A lifting lever of printed nylon, 4 mm wide with an eye of 8.4 mm outer diameter, sits on a steel shaft of 3 mm diameter whose flat lies 1 mm from the axis. Between them a small insert, centred on that axis, has to pass up to 0.27 N m both ways without crushing the nylon, which shouldn't see more than about 25 MPa. It must stay within the lever's width because a slot closes in on both sides; the robot works indoors, and 35 are made a year.

Straight on the shaft, the nylon would bear on half of one narrow flat, at a peak of about 160 MPa. The insert must spread that load over more faces, further out.

A hexagon does this, and it can be bought as bar. At 5 mm across flats and 4 mm long, half of each of six faces bears: 270 / (6 × 4 × 1.44² / 3) = 16 MPa at the edges. It also leaves at least 1.2 mm of nylon between its corners and the outside of the eye.

The material is free-cutting brass. The piece is sawn from hexagon bar to the lever's full width, drilled, and broached to the shaft's D shape with 0.04 mm of play for retaining compound. The flat takes the torque and the compound stops sliding and rattle. The thinnest wall, beside the bore, is still about 1 mm.

The part in FreeCAD (millimetres):

```python
"""Lever hub. Spreads the shaft's torque into the nylon lever"""

import math
import FreeCAD as App
import Part
from FreeCAD import Vector

SHAFT_D, SHAFT_FLAT = 3, 1  # D-shafts: diameter, and the flat's distance from the axis
BOND = 0.04
LEVER_W = 4


def polar(r, angle):
    return r * math.cos(math.radians(angle)), r * math.sin(math.radians(angle))


def prism(points, z):
    corners = [Vector(x, y, z[0]) for x, y in points]
    face = Part.Face(Part.makePolygon(corners + corners[:1]))
    return face.extrude(Vector(0, 0, z[1] - z[0]))


def d_hole(z, turn=0, d=SHAFT_D, flat=SHAFT_FLAT, play=BOND):
    """A hole for a shaft whose flat faces the direction 'turn'."""
    height = z[1] - z[0]
    hole = Part.makeCylinder((d + play) / 2, height, Vector(0, 0, z[0]))
    beyond_flat = Part.makeBox(d, d, height, Vector(flat + play / 2, -d / 2, z[0]))
    return hole.cut(beyond_flat).rotated(Vector(0, 0, 0), Vector(0, 0, 1), turn)


def hexagon(af):
    return [polar(af / math.sqrt(3), 60 * k) for k in range(6)]


LEVER_HEX = 5

part = prism(hexagon(LEVER_HEX), (-LEVER_W / 2, LEVER_W / 2))
part = part.cut(d_hole((-LEVER_W / 2, LEVER_W / 2)))

result = part
Part.show(result)
```
